This housing carries a linear actuator on its machine. Distances run rearward from the mounting face.

- Machine: four No. 10 cap screws at ±27 across and ±22 up, entered from behind.
- Guide sleeve: M27 x 1 as far as 35, then a plain end 25.6 across to 37. Its lock nut seats at 9 and is turned with a socket 43 across.
- Bearing: 28 across, from 37.5 to 44.5, with a spring washer ahead of it.
- Stator: face at 46, 56.1 square, bore 35 H6; it must run true with the bearing. The rotor's core inside it starts at 48. Four M2.5 screws at ±15.3, ±25.2 reach 7 in.
- Coil ends: 49.2 across flats outside, 38.6 inside, 7 deep with insulation.
- M4 screws: pairs 19.05 apart at 29, top and bottom, 28.2 from the axis; one pair 23 apart at 16.3, on the left seen from behind.

It bears 890 N of push and 1,440 N in a stall, at 60 °C. We need 1,000 a year, and tools must pay back within one.

Everything here hangs on one axis: sleeve thread, bearing and stator. I mill the outside, flange, recess and coil pocket from 6061-T6, then turn the stator seat, spigot, bearing seat and thread in one chucking. A casting would need that same turning and a die to pay off in a year.

The flange is 64.5 x 56.4 x 9.5. Counterbores 8.5 across and 3.5 deep, cut from behind, leave 6 mm under each screw head. Behind the flange the body's corners are notched so that the heads can get in.

A recess 45 across and 9 deep takes the lock nut and its 43 mm socket. At the rear, an eight-sided pocket 51.4 across and 7.5 deep clears the coil ends. The hub left inside it is 35.8 across, a wall of 3.9 round the bearing. It ends in a spigot of 35.01 x 1.5 that centres the stator. The M2.5 holes are tapped 8.2 deep for 7 mm of screw.

CAD program (build123d, mm):

```python
"""Front housing."""

from math import radians, tan
from build123d import *

BODY = 56.4  # NEMA 23
LEAD_IN = 0.3
HOUSING_L = 46
FLANGE_W, FLANGE_T, FLANGE_R = 64.5, 9.5, 2
MOUNT_W, MOUNT_H, MOUNT_D = 54, 44, 5.2  # for four No. 10 cap screws of the host
MOUNT_CBORE_D, MOUNT_CBORE_DEPTH = 8.5, 3.5
SCALLOP = (BODY, 17.6, 15.8, 8, 2, 0.5)  # width, wall across, ledge up, radii of the cove, the wall's edge and the ledge's edge
RECESS_D = 45
RECESS_DEPTH = 9
SIDE_HOLE_X, SIDE_HOLE_PITCH = 16.3, 23
PLATE_HOLE_X, PLATE_HOLE_PITCH = 29, 19.05
M4_DEPTH, M4_DRILL_DEPTH = 8.5, 10.5
TIE_DEPTH, TIE_DRILL_DEPTH = 8.2, 10
FRONT_POCKET_DEPTH = 7.5
SEAT_FLOOR_X = 35
POCKET_AF, POCKET_R = 51.4, 3.2  # eight-sided room for the coil ends
HUB_D = 35.8
SPIGOT_D, SPIGOT_L = 35.01, 1.5  # k6 in the stator's honed H6 bore, turned in one chucking with the bearing seat; ends 0.5 short of the rotor
TIE_W = 30.6
TIE_H = 50.4
TIE_D = 2.5
TAP_DRILL = {2.5: 2.05, 3: 2.5, 4: 3.3, 5: 4.2, 6: 5}
POLES = 8
BEARING_D = 28
SLEEVE_THREAD_D = 27
TIES = [(i * TIE_W / 2, j * TIE_H / 2) for i in (1, -1) for j in (1, -1)]
UP = (Align.CENTER, Align.CENTER, Align.MIN)
DOWN = (Align.CENTER, Align.CENTER, Align.MAX)


def half_section(points):
    """A lathe profile of (radius, z) points, to be revolved about Z."""
    with BuildSketch(Plane.XZ) as section:
        Polygon(*points, align=None)
    return section.sketch


def body_outline(width, wall, ledge, cove, wall_edge, ledge_edge):
    """The motor's square with its four corners notched for the mounting screws."""
    with BuildSketch() as outline:
        Rectangle(width, width)
        with GridLocations(2 * wall + BODY, 2 * ledge + BODY, 2, 2):
            RectangleRounded(BODY, BODY, cove, mode=Mode.SUBTRACT)
        fillet([v for v in outline.vertices() if abs(v.Y) > width / 2 - 0.01], wall_edge)
        fillet([v for v in outline.vertices() if abs(v.X) > width / 2 - 0.01], ledge_edge)
    return outline.sketch


def octagon(across, radius=0, bore=0):
    with BuildSketch() as shape:
        RegularPolygon(across / 2, POLES, major_radius=False, rotation=180 / POLES)
        if radius:
            fillet(shape.vertices(), radius)
        if bore:
            Circle(bore / 2, mode=Mode.SUBTRACT)
    return shape.sketch


def tapped_hole(d, depth, drilled, point=140):
    """A blind tapped hole that runs from z = 0 down, with a chamfered mouth."""
    core = TAP_DRILL[d] / 2
    with BuildPart() as hole:
        revolve(half_section([(0, 0), (d / 2 + 0.2, 0), (d / 2, -0.2), (d / 2, -depth), (core, -depth), (core, -drilled),
                              (0, -drilled - core / tan(radians(point / 2)))]), Axis.Z)
    return hole.part


def housing_side_holes():
    """Mouth and outward direction of the M4 holes: two on top, two underneath, two in the -X side, left seen from behind."""
    return ([((i * PLATE_HOLE_PITCH / 2, j * BODY / 2, PLATE_HOLE_X), (0, j, 0)) for j in (1, -1) for i in (1, -1)]
            + [((-BODY / 2, i * SIDE_HOLE_PITCH / 2, SIDE_HOLE_X), (-1, 0, 0)) for i in (1, -1)])


with BuildPart() as housing:
    with BuildSketch():
        RectangleRounded(FLANGE_W, BODY, FLANGE_R)
    extrude(amount=FLANGE_T)
    extrude(Pos(0, 0, FLANGE_T) * body_outline(*SCALLOP), HOUSING_L - FLANGE_T, dir=(0, 0, 1))
    # room for the coil ends, round the bearing hub
    extrude(Pos(0, 0, HOUSING_L) * octagon(POCKET_AF, POCKET_R, HUB_D), FRONT_POCKET_DEPTH, dir=(0, 0, -1), mode=Mode.SUBTRACT)
    with Locations((0, 0, HOUSING_L)):
        Cylinder(SPIGOT_D / 2, SPIGOT_L, align=UP)
    # recess for the lock nut, M27 x 1 for the sleeve, and the bearing seat (H7) in line with it
    Cylinder(RECESS_D / 2, RECESS_DEPTH, align=UP, mode=Mode.SUBTRACT)
    Cylinder(SLEEVE_THREAD_D / 2, SEAT_FLOOR_X, align=UP, mode=Mode.SUBTRACT)
    with Locations((0, 0, SEAT_FLOOR_X)):
        Cylinder(BEARING_D / 2, HOUSING_L, align=UP, mode=Mode.SUBTRACT)
    chamfer(housing.edges().group_by(Axis.Z)[-1], LEAD_IN)
    chamfer([e for e in housing.edges().filter_by(GeomType.CIRCLE).filter_by_position(Axis.Z, RECESS_DEPTH, RECESS_DEPTH) if e.radius < RECESS_D / 2 - 1], LEAD_IN)
    chamfer(housing.edges().group_by(Axis.Z)[0], LEAD_IN)
    with Locations((0, 0, FLANGE_T)), GridLocations(MOUNT_W, MOUNT_H, 2, 2):
        Cylinder(MOUNT_D / 2, FLANGE_T, align=DOWN, mode=Mode.SUBTRACT)
        Cylinder(MOUNT_CBORE_D / 2, MOUNT_CBORE_DEPTH, align=DOWN, mode=Mode.SUBTRACT)
        Cone(MOUNT_CBORE_D / 2, MOUNT_CBORE_D / 2 + LEAD_IN, LEAD_IN, align=DOWN, mode=Mode.SUBTRACT)
    tie_hole, side_hole = tapped_hole(TIE_D, TIE_DEPTH, TIE_DRILL_DEPTH), tapped_hole(4, M4_DEPTH, M4_DRILL_DEPTH, 118)
    with Locations([(x, y, HOUSING_L) for x, y in TIES]):
        add(tie_hole, mode=Mode.SUBTRACT)
    with Locations([Plane(at, z_dir=out) for at, out in housing_side_holes()]):
        add(side_hole, mode=Mode.SUBTRACT)

result = housing.part
```
